This bracket hangs the left hub motor of a 93 kg floor robot under its deck. From the centreline (x), mid-length (y, rearward) and floor (z), the deck's underside is at z 176, with M6 threads at x 172, y 67, 105 and 143. The motor's M16 axle, 13 mm across flats, lies at y 105, z 70; its shoulder seats on a face at x 148, a nut goes on from inside, and the tyre's middle is at x 195 and its top at z 140. The motor must come out downward with its lead attached. It puts up to 15 N m into the flats, and on level floor up to half the weight, 456 N, rests on the wheel. An anti-tip arm on the inner face, x 142, needs M6 threads at (141, 49) for its pivot and (146, 88) for its stop. The line needs 2,000 a year.

The axle's flats decide the thickness. They are 9.3 mm high, so 15 N m presses their edges with 6 × 15,000 / (6 × 9.3²) = 173 MPa in a 6 mm plate. In 3 mm it would be about 345 MPa, above the yield of S235. The bracket is therefore 6 mm S235, laser-cut, bent once and powder coated.

The axle seat is a slot open at the bottom, 13.3 mm wide with a round crown. The weight rests on the crown, the sides take the torque, and once the nut is loose the motor, drawn 3 mm outward, drops out with its lead. Dropped straight, its brake would catch on the tip of the arm's pivot screw, which stands 3.5 mm out of the plate's outer face.

The wheel's load acts 50 mm outside the plate's middle: 456 × 50 = 22.8 N m. The weakest section, 98 mm wide beside the stop's thread, sees 39 MPa.

The top flange turns outward over the tyre, with 30 mm between them, so the inner side stays free for nut and arm. The same 6 mm gives the arm's M6 screws six threads.

The part in CadQuery (millimetres):

```python
"""Left wheel bracket."""

import math
import cadquery as cq

CLEAR = {3: 3.4, 4: 4.5, 5: 5.5, 6: 6.6, 8: 9}  # clearance holes, ISO 273 medium
DECK_Z = 182
DECK_T = 6
DECK_UNDER = DECK_Z - DECK_T

WHEEL_Y = 105
WHEEL_R = 70
AXLE_D = 16
AXLE_FLATS = 13
WHEEL_PLATE = 148
TIP_PIVOT = (141, 49)
TIP_STOP = (146, 88)
WHEEL_BOLTS = [(172, WHEEL_Y + d) for d in (-38, 0, 38)]

t, x = DECK_T, WHEEL_PLATE
a, b = WHEEL_Y - 52, WHEEL_Y + 52

# upright plate
plate = (
    cq.Workplane("YZ", origin=(x - t, 0, 0))
    .polyline([(a, DECK_UNDER - 2 * t), (a, 80), (86, 37), (b, 37), (b, DECK_UNDER - 2 * t)])
    .close()
    .extrude(t)
)
plate = plate.edges("|X").edges(cq.selectors.BoxSelector((x - t - 1, a - 1, 36), (x + 1, 87, 81))).fillet(20)
plate = plate.edges("|X and >Y and <Z").fillet(12)

# square bend of inside radius t
u, v = x + t, DECK_UNDER - 2 * t
c = math.sqrt(0.5)
bend = (
    cq.Workplane("XZ", origin=(0, b, 0))
    .moveTo(u - 2 * t, v)
    .threePointArc((u - 2 * t * c, v + 2 * t * c), (u, v + 2 * t))
    .lineTo(u, v + t)
    .threePointArc((u - t * c, v + t * c), (u - t, v))
    .close()
    .extrude(b - a)
)

# flange under the deck
flange = (
    cq.Workplane("XY", origin=(x + t, a, DECK_UNDER - t))
    .box(188 - x - t, b - a, t, centered=False)
    .edges("|Z and >X")
    .fillet(6)
)

bolts = cq.Workplane("XY", origin=(0, 0, 165)).pushPoints(WHEEL_BOLTS).circle(CLEAR[6] / 2).extrude(15)
tips = cq.Workplane("YZ", origin=(x - t - 1, 0, 0)).pushPoints([TIP_PIVOT, TIP_STOP]).circle(3).extrude(t + 2)

# a drop-out: the weight rests on its crown, and its flats take the motor's torque
crown_r = (AXLE_D + 0.1) / 2
half = (AXLE_FLATS + 0.3) / 2
shoulder = WHEEL_R + math.sqrt(crown_r**2 - half**2)
seat = (
    cq.Workplane("YZ", origin=(x - t - 1, 0, 0))
    .moveTo(WHEEL_Y - half, 0)
    .lineTo(WHEEL_Y - half, shoulder)
    .threePointArc((WHEEL_Y, WHEEL_R + crown_r), (WHEEL_Y + half, shoulder))
    .lineTo(WHEEL_Y + half, 0)
    .close()
    .extrude(t + 2)
)

result = plate.union(bend).union(flange).cut(bolts).cut(tips).cut(seat)
```
